The elbow of a collaborative robot needs a housing that carries its drive module and ends the upper arm. Heights run from the seam where the forearm turns, along the joint's axis.

- The module slides in from the seam. Its ring, 108.9 mm in diameter, has eight M4 threads on a 99 mm circle in its rear face, 28 mm up. Behind it the module is 91 mm in diameter.
- Those screws can be reached only from the far end.
- A seal of 111 mm outside diameter and 3 mm width sits in the mouth.
- A lid 115 mm in diameter closes the far end at 134.3 mm, with four M2.5 screws on a 106 mm circle.
- The arm tube, 100 mm inside, meets the housing square to the joint's axis, 70 mm up and 70 mm out. Eight M5 screws pass through it 11 mm from its end.
- Peak torque is 200 N m. Coolant mist.
- 100 a year.

Two hollow cylinders meeting at right angles, 100 times a year, suit a sand casting in A356 with a cored inside. Seats and faces are machined afterwards.

The barrel is 115 mm across, to match the lid, with a 3.5 mm wall above the ledge. A ledge 13.5 mm thick, spot-faced to 12 mm under the screw heads, starts at 28 mm, and the module's ring is drawn up against it. Eight 8 mm ways run down from the lid end to the ledge, so an M4 head and its key can pass.

At 200 N m each screw must hold 200 / (0.0495 × 8) = 505 N by friction. With a coefficient of 0.15 that takes 3.4 kN of preload, which a high-grade M4 can give.

The branch is blended into the barrel with a 7 mm radius and ends in a 99.8 mm spigot, 22 mm long, for bonding into the tube. Its 86 mm bore leaves 6.9 mm of wall for the M5 threads.

The model, in build123d:

```python
"""Elbow shell."""

import math
from types import SimpleNamespace
from build123d import *

UPPER_D = 110
UPPER_WALL = 5
UPPER_SPIGOT = 22
TUBE_SCREWS = 8
MARK_D = 2
MARK_L = 4
LID_T = 1.5
LID_CROWN = 2
RING_T = 3.5
RIM_T = 9
SEAM = 0.5
CAST_R = 3
FOAM_SEAT = 0.7
PILOT_L = 3
EDGE = 0.4
SEAL_W = 4
RUN_GAP = 0.5
RING_LIP = 0.7
CUP_RELIEF_W = 8
SEAM_SEAL_H, SEAM_SEAL_W = 2, 3  # section of the lip seal in each joint's seam
STANDOFF = 20
BOARD_T = 1.6
CODE_RING_T = 4
OUTPUT_RING_T = 3
READER_GAP = 3
STAR_T = 2
SPACER_T = 1.5
DISC_T = 1.5
LINING_T = 0.5
SHIM_T = 0.5
CLIP_T = 1.2
SPRING_L = 2.5
LINK_PLUG = (8, 4.4)
FET = (6, 5, 1)
GAP_PAD_SEAT = 1.6


def joint_sizes(**given):
    """One size of joint. Heights are from the seam at its output, toward its lid."""
    s = SimpleNamespace(**given)
    s.end = s.length - RING_T - LID_T - FOAM_SEAT
    s.room, s.lid_pcd, s.ring_id = s.od - 2 * s.wall, s.od - s.ring_w, s.od - 2 * s.ring_w
    s.rim, s.ledge_z = s.ring_id + 1, s.bearing_top + 2 * s.m
    s.ledge_top = s.ledge_z + s.ledge
    s.hub_z, s.over_heads = s.flange - 1.5, s.flange + s.m + RUN_GAP
    s.track, s.seal_seat = s.bore - SEAM_SEAL_H, s.bore + SEAM_SEAL_H
    s.gear_top = s.bearing_top + s.cup
    s.spline_z, s.cup_relief = s.gear_top - s.spline_w, (s.cup_room, s.cup_room - 2 * CUP_RELIEF_W)
    s.cam_z = min(s.spline_z, s.gear_top - s.key_l - 2)
    s.key_r, s.key_z = (s.shaft - 1) / 2 - s.key_deep, (s.cam_z + s.gear_top - 0.5) / 2
    s.floor, s.head_z = s.gear_top + s.front, s.gear_top + SEAL_W + 1
    s.stack_z, s.trench = s.floor + 1 + s.coil, (s.stator - 2.4, s.ball_od + 8)
    s.shield_z = s.stack_z + s.stack + s.coil + 1
    s.deck = s.shield_z + s.shield_t
    s.tail_z, s.flat_z, s.star_z = s.deck - DISC_T - SPACER_T - s.ball_w, s.deck - DISC_T - 0.3, s.deck + LINING_T
    s.spring_z = s.star_z + STAR_T + LINING_T + DISC_T
    s.clip_z = s.spring_z + SPRING_L + SHIM_T
    s.shaft_end, s.board_z = s.clip_z + CLIP_T + CODE_RING_T, s.deck + STANDOFF
    s.tube_end = s.shaft_end + READER_GAP + OUTPUT_RING_T - RING_LIP
    s.link_r, s.disc_d, s.code_d = s.deck_r - LINK_PLUG[0] / 2, 2 * s.deck_r - 20, 2 * s.deck_r - 24
    s.sink_z = s.board_z + BOARD_T + FET[2] + GAP_PAD_SEAT
    s.sink_h = s.length - LID_CROWN - GAP_PAD_SEAT - s.sink_z
    return s


LARGE_REAR = dict(rear="Large", shaft=25, shaft_bore=17, ball="6805", ball_od=37, ball_w=7, ball_in=28.8, seal_od=32, clip_d=23.9, nose_clip_d=22.9, shim_od=35,
                  key="Large parallel key", key_w=4, key_l=12, key_deep=2.5, tube=15, tube_bore=13, tube_ball="6702", tube_ball_od=21, tube_seal_od=21,
                  shield_t=8, lining_w=6, spring_od=35, deck_r=37, board_d=88, board_hole=18, lay=3.6, bush=9, cans=(16, 78, 97, 141, 335))
ELBOW = joint_sizes(name="Elbow", od=115, length=140, centre=70, reach=70, branch=114, blend=7, ring_w=9, lid_n=4,
                    wall=3.5, bore=109, ledge=12, pcd=99, m=4, n=8, notch=8, pilot=82, flange=6, coupling_l=12, mount_l=20,
                    race=62, bearing_od=85, bearing_flange=0, bearing_top=20, hub_pcd=42, hub_m=8, hub_l=16, cup_room=68,
                    gear=25, spline_od=85, spline_w=10, gear_pcd=75, gear_l=45, gear_seat=14, teeth_d=63.5, cup=32, boss=40, boss_t=5, cup_bore=20, cup_pcd=30, cup_n=8, cup_m=6, cup_l=12,
                    case=91, front=9, case_l=8, stator=85, stack=23, coil=5.5, gap_d=63, rotor_bore=51, slots=18, poles=20, lead_r=37.5, spring_t=0.4, spring_free=4.1, **LARGE_REAR)
UPPER_BORE = UPPER_D - 2 * UPPER_WALL
SPIGOT_PLAY = 0.2
SPIGOT_WALL = 7
PASS = {2: 2.4, 2.5: 2.9, 3: 3.4, 4: 4.5, 5: 5.5, 6: 6.6, 8: 9, 10: 11}  # clearance holes
X = Vector(1, 0, 0)
Z = Vector(0, 0, 1)
UP, DOWN, FLIP = (Align.CENTER, Align.CENTER, Align.MIN), (Align.CENTER, Align.CENTER, Align.MAX), Rot(180, 0, 0)


def polar(r, angle, z=0.0):
    return Vector(r * math.cos(math.radians(angle)), r * math.sin(math.radians(angle)), z)


def frame(origin, x, z):
    return Plane(origin, x, z).location


def spots(points, z=0.0, below=False):
    """Places on a level face; their z looks out of it."""
    return [Pos(x, y, z) * FLIP if below else Pos(x, y, z) for x, y in points]


def ring(pcd, count, z=0.0, start=0.0, below=False):
    return spots([tuple(polar(pcd / 2, start + 360 * k / count))[:2] for k in range(count)], z, below)


def around(d, count, z, start=0.0):
    """Places on a round face, looking outward."""
    return [Rot(0, 0, start + 360 * k / count) * frame((d / 2, 0, z), Z, X) for k in range(count)]


def within(at, places):
    return [at * p for p in places]


def holes(places, d, depth):
    with Locations(*places):
        Cylinder(d / 2, depth, align=DOWN, mode=Mode.SUBTRACT)


def outline(points, plane=Plane.XY):
    with BuildSketch(plane) as sketch:
        area = sum(a[0] * b[1] - a[1] * b[0] for a, b in zip(points, points[1:] + points[:1]))
        Polygon(*(points if area > 0 else points[::-1]), align=None)
    return sketch.sketch


def section(points, edge=EDGE):
    """Half section of a round piece from (diameter, z) corners; each outside square corner gets a lead-in."""
    corners, broken = [Vector(d / 2, z) for d, z in points], []
    sense = sum(a.cross(b).Z for a, b in zip(corners, corners[1:] + corners[:1]))
    for a, b, c in zip(corners[-1:] + corners, corners, corners[1:] + corners[:1]):
        u, v = (b - a).normalized(), (c - b).normalized()
        size = min(edge, 0.3 * (b - a).length, 0.3 * (c - b).length)
        broken += [b - u * size, b + v * size] if size > 0.19 and b.X > 0 and u.cross(v).Z * math.copysign(1, sense) > 0.99 else [b]
    return outline([(p.X, p.Y) for p in broken], Plane.XZ)


def block(x0, x1, y0, y1, z0, z1, mode=Mode.ADD):
    with Locations(((x0 + x1) / 2, (y0 + y1) / 2, (z0 + z1) / 2)):
        Box(abs(x1 - x0), abs(y1 - y0), abs(z1 - z0), mode=mode)


def slots(places, length, width, plane=Plane.XY):
    with BuildSketch(plane) as sketch:
        with Locations(*places):
            SlotOverall(length, width)
    return sketch.sketch


def branch_face(s):
    """End of a shell's branch, looking outward."""
    return frame((s.reach, 0, s.centre), Z, X)


def coupling_seat(s, at):
    """Pilot bore, threads and dowel hole that take a joint's output flange"""
    revolve(at * section([(0, 0), (s.pilot + 1, 0), (s.pilot, -0.5), (s.pilot, -PILOT_L - 2), (0, -PILOT_L - 2)], 0), Axis(at), mode=Mode.SUBTRACT)
    holes(within(at, ring(s.pcd, s.n)), s.m, s.coupling_l - s.flange + s.m - 0.5)
    holes(within(at, ring(s.pcd, 1, start=180 / s.n)), s.m, 2 * s.m)


def zero_mark(face, d):
    """Place of the notch in the rim of an end face."""
    return face * Pos(d / 2, 0)


def shell_marks(s):
    return [zero_mark(Pos(0, 0, SEAM) * Rot(0, 180, 0), s.od), zero_mark(branch_face(s), s.branch)]


def shell_skin(s):
    """A barrel with a blended branch."""
    with BuildPart() as skin:
        with Locations(Pos(0, 0, SEAM) * Rot(0, 0, 180)):
            Cylinder(s.od / 2, s.end - SEAM, align=UP)
        with Locations(frame((0, 0, s.centre), Z, X)):
            Cylinder(s.branch / 2, s.reach, align=UP)
        fillet([e for e in skin.edges() if e.geom_type not in (GeomType.LINE, GeomType.CIRCLE)], s.blend)
    return skin.part


def shell_room(s, neck, out):
    """The cored hollow of barrel and branch; it stays above the ledge that carries the joint"""
    with BuildPart() as room:
        with Locations(frame((0, 0, s.centre), Z, X)):
            Cylinder(s.room / 2 - 1.5, s.od / 2 + 2, align=UP)
        fillet(room.edges().sort_by(Axis.X)[-1], CAST_R)
        block(0, s.od, -s.od, s.od, 0, s.ledge_top + 2, Mode.SUBTRACT)
        with Locations(frame((s.od / 2 + 2, 0, s.centre), Z, X)):
            Cylinder(neck / 2, s.reach + out - s.od / 2 - 2, align=UP)
        with BuildSketch(Plane.XZ) as barrel:
            Polygon((0, s.ledge_top + 1.5), (s.room / 2, s.ledge_top + 1.5), (s.room / 2, s.end - RIM_T), (s.rim / 2, s.end - RIM_T), (s.rim / 2, s.end), (0, s.end), align=None)
            fillet(barrel.vertices().group_by(Axis.X)[-1], CAST_R)
        revolve(axis=Axis.Z)
    return room.part


def spigot(bore, length):
    return section([(0, 0), (bore - SPIGOT_PLAY, 0), (bore - SPIGOT_PLAY, length - 1), (bore - SPIGOT_PLAY - 2, length), (0, length)], 0)


def lid_screws(s, z):
    return ring(s.lid_pcd, s.lid_n, z, 180 / s.lid_n)


s = ELBOW
tube_bore = UPPER_BORE
spigot_l = UPPER_SPIGOT
m = 5
clock = 0.0
branch_clock = 0.0

with BuildPart() as part:
    add(shell_skin(s))
    if tube_bore:
        revolve(branch_face(s) * spigot(tube_bore, spigot_l), Axis(branch_face(s)))
    # seat of the seam seal, mouth and ledge
    revolve(section([(0, SEAM), (s.seal_seat + 2 * EDGE, SEAM), (s.seal_seat, SEAM + EDGE), (s.seal_seat, SEAM + SEAM_SEAL_W), (s.bore, SEAM + SEAM_SEAL_W),
                     (s.bore, s.ledge_z), (s.case + 1, s.ledge_z), (s.case + 1, s.centre), (0, s.centre)], 0), Axis.Z, mode=Mode.SUBTRACT)
    add(shell_room(s, tube_bore - 2 * SPIGOT_WALL if tube_bore else s.pilot - 5, spigot_l), mode=Mode.SUBTRACT)
    holes(ring(s.pcd, s.n, s.end, clock + 180 / s.n), s.notch, s.end - s.ledge_top)  # way for the driver, and spot faces
    holes(ring(s.pcd, s.n, s.ledge_top, clock + 180 / s.n), PASS[s.m], s.ledge)
    holes(within(Rot(0, 0, clock), lid_screws(s, s.end)), 2.5, 7)
    holes(shell_marks(s)[:1 if tube_bore else 2], MARK_D, MARK_L)
    if tube_bore:
        holes(within(branch_face(s), around(tube_bore, TUBE_SCREWS, spigot_l / 2, 180 / TUBE_SCREWS)), m, SPIGOT_WALL + 1)
        extrude(slots([(s.reach, 0)], 2 * MARK_L, MARK_D, Plane.XY.offset(s.centre + (s.branch - MARK_D) / 2)), MARK_D, mode=Mode.SUBTRACT)  # mark at the tube's seam
    else:
        coupling_seat(s, branch_face(s) * Rot(0, 0, branch_clock))

result = part.part
```
